An antenna mast plugs into a socket on a drone and is pulled out by hand for transport. Its lower end needs a foot that is bonded to the mast and makes the plug.

Heights are from the socket's floor. The socket is a plain 12 mm bore, 18 mm deep, chamfered over its top 1.5 mm. In the middle of its floor sits half of a push-together coax contact. The other half, 5.96 mm in diameter and 15 mm long, is bonded into the foot. The mast is a carbon tube, 12 mm outside and 10 mm inside, and its cable runs down the middle. Mast and antenna weigh about 35 g, with their weight some 165 mm above the socket, and see 3 g. The joint must keep rain off the contact and must not rattle. 4,000 a year.

All but a vent groove in the bore is round and on one axis, so the foot is turned from 6061-T6 bar, has that groove shaped on the same lathe and is parted off in a single chucking, then anodised.

The plug is 11.94 mm in diameter, a sliding fit in the 12 mm bore, and 20 mm long, so the tube's end stays 2 mm above the socket. Above it a spigot of 9.84 mm goes 14 mm into the tube and leaves 0.08 mm all round for adhesive. A 6 mm bore right through takes the contact below and the cable above.

Round the plug are two grooves, 4 and 14 mm up, each 2 mm wide and 9.5 mm at its bottom, for a 9.5 x 1.5 O-ring. Each ring has 1.25 mm of room and is squeezed by a sixth. The pair seals the contact and is all that holds the mast in; its grip at 3 g has to be tested.

A ring takes up the play only at its own height. On a single one the plug could still tip by 0.06 mm over the bore's straight 16.5 mm, which is 0.6 mm to either side at the mast's weight, and the mast would rattle. Two rings 10 mm apart hold the plug upright between them. At 3 g the mast's 1.0 N x 174 mm puts about 17 N on each, which can press the plug through its 0.03 mm of play onto the bore; a shake test at 3 g must show that the pair keeps the mast quiet.

Bending is slight: 1.0 N x 170 mm gives about 2.4 MPa at the upper groove.

The lower ring closes the bore when the plug is still 12.5 mm above the floor, and shuts in 1.4 cm³ of air. With no way out, pressing that to half would take 11 N, and it would push the mast back up. So a vent groove 1 mm wide and 0.5 mm deep runs along the whole 6 mm bore; it is kept free of adhesive, and the air passes the contact into the mast. The tube is about 160 mm long and has 12 cm³ of room, so the air then pushes with only 1.3 N, which the rings' grip must hold as well.

The part in build123d (millimetres):

```python
"""Mast foot."""

import math
from build123d import *

Y = Vector(0, 1, 0)
Z = Vector(0, 0, 1)
MAST_D = 12
COAX_PLUG_D = 6


def anticlockwise(points):
    area = sum(a[0] * b[1] - b[0] * a[1] for a, b in zip(points, [*points[1:], points[0]]))
    return list(points) if area > 0 else list(points)[::-1]


def outline(points, on=Plane.XY, r=0):
    """A polygon with round corners; a point's third number is its own radius."""
    points = anticlockwise(points)
    corners = []
    for before, here, after in zip([points[-1], *points], points, [*points[1:], points[0]]):
        at, radius = Vector(here[:2]), here[2] if len(here) > 2 else r
        back, on_to = (Vector(before[:2]) - at).normalized(), (Vector(after[:2]) - at).normalized()
        half = math.radians(back.get_angle(on_to)) / 2
        run = radius / math.tan(half)
        corners.append([at + back * run, at + (back + on_to).normalized() * (radius / math.sin(half) - radius), at + on_to * run] if radius else [at])
    edges = []
    for corner, following in zip(corners, [*corners[1:], corners[0]]):
        if len(corner) > 1:
            edges.append(Edge.make_three_point_arc(*corner))
        if (following[0] - corner[-1]).length > 1e-6:
            edges.append(Edge.make_line(corner[-1], following[0]))
    return on.location * Face(Wire(edges))


def turned(profile, axis=Axis.Z, mode=Mode.ADD):
    """Revolves a profile of (radius, place along the axis) points."""
    plane = Plane.XZ if axis == Axis.Z else Plane((0, 0, 0), x_dir=-Y, z_dir=Z)
    return revolve(outline(profile, plane), axis, mode=mode)


def ring(bore, outside, start, end, mode=Mode.ADD):
    return turned([(bore / 2, start), (outside / 2, start), (outside / 2, end), (bore / 2, end)], mode=mode)


FOOT_H, FOOT_SPIGOT, FOOT_GROOVES_Z = 20, 14, (4, 14)  # two O-rings, set apart to steady the plug
VENT_W, VENT_DEPTH = 1, 0.5  # lets the socket's air past the contact into the mast


def mast_foot_profile():
    r, spigot, top = MAST_D / 2 - 0.03, MAST_D / 2 - 1.08, FOOT_H + FOOT_SPIGOT
    return [(COAX_PLUG_D / 2, top), (spigot - 0.5, top), (spigot, top - 0.5), (spigot, FOOT_H), (r, FOOT_H), (r, 0), (COAX_PLUG_D / 2, 0)]


with BuildPart() as foot:
    turned(mast_foot_profile())
    for z in FOOT_GROOVES_Z:
        ring(9.5, 13, z - 1, z + 1, Mode.SUBTRACT)
    Box(COAX_PLUG_D / 2 + VENT_DEPTH, VENT_W, FOOT_H + FOOT_SPIGOT, align=(Align.MIN, Align.CENTER, Align.MIN), mode=Mode.SUBTRACT)  # vent groove

result = foot.part
```
